- Holds a hardened gripping pad on the tip of a gripper's lower jaw. Fitters undo it on the press, with a hex key, whenever the pad is worn.
- Datum: the seat under the screw's head.
- The jaw's tip is only 3.8 mm thick there, with a 6.6 mm hole. An ordinary 10 mm head would bear on 44 mm²; spread the clamping force further.
- Behind it the pad has an M6 thread, 5 mm long.
- The sheet's face is 14.8 mm from the seat and must not be touched.
- The recess for the head is 14 mm across, and the die below allows 10 mm of height.
- Gripping presses the pad on its seat, so the screw takes only drag and shocks.
- 1,000 a year.

Standard M6 cap screws have a 10 mm head, so this one is made. A 12.5 mm head fits the 14 mm recess and bears on about 88 mm², twice as much, around the hole in the thin tip. It is 5.5 mm high, well inside the 10 mm above the die.

The shank is 10 mm long. Jaw and pad take 3.8 + 5 = 8.8 mm, so the thread is fully used, and the end stays 4.8 mm from the sheet.

The bigger head also has room for a 6 mm hexagon instead of the usual 5, which is harder to round out with a worn key. A 6.1 mm pilot, 3.5 mm deep, is drilled first and gives the broach's chips somewhere to go.

The screw is turned from 42CrMo4 bar, toughened beforehand, so it needs no hardening after threading.

The part in build123d (millimetres):

```python
"""Lower pad screw."""

from build123d import *

LOWER_SCREW, LOWER_SCREW_PILOT = (6, 10, 12.5, 5.5, 6), (6.1, 3.5)  # M6 x 10, its large head and hexagon
UP = (Align.CENTER, Align.CENTER, Align.MIN)
DOWN = (Align.CENTER, Align.CENTER, Align.MAX)


def cap_screw(d, length, head_d, head_h, key):
    with BuildPart() as screw:
        Cylinder(head_d / 2, head_h, align=UP)
        chamfer(screw.faces().sort_by(Axis.Z)[-1].edges(), 0.08 * d)
        Cylinder(d / 2, length, align=DOWN)
        chamfer(screw.faces().sort_by(Axis.Z)[0].edges(), 0.6)
        with BuildSketch(Plane.XY.offset(head_h)):
            RegularPolygon(key / 2, 6, major_radius=False)
        extrude(amount=-0.55 * head_h, mode=Mode.SUBTRACT)
    return screw.part


with BuildPart() as screw:
    add(cap_screw(*LOWER_SCREW))
    with Locations((0, 0, LOWER_SCREW[3])):
        Hole(LOWER_SCREW_PILOT[0] / 2, LOWER_SCREW_PILOT[1])

result = screw.part
```
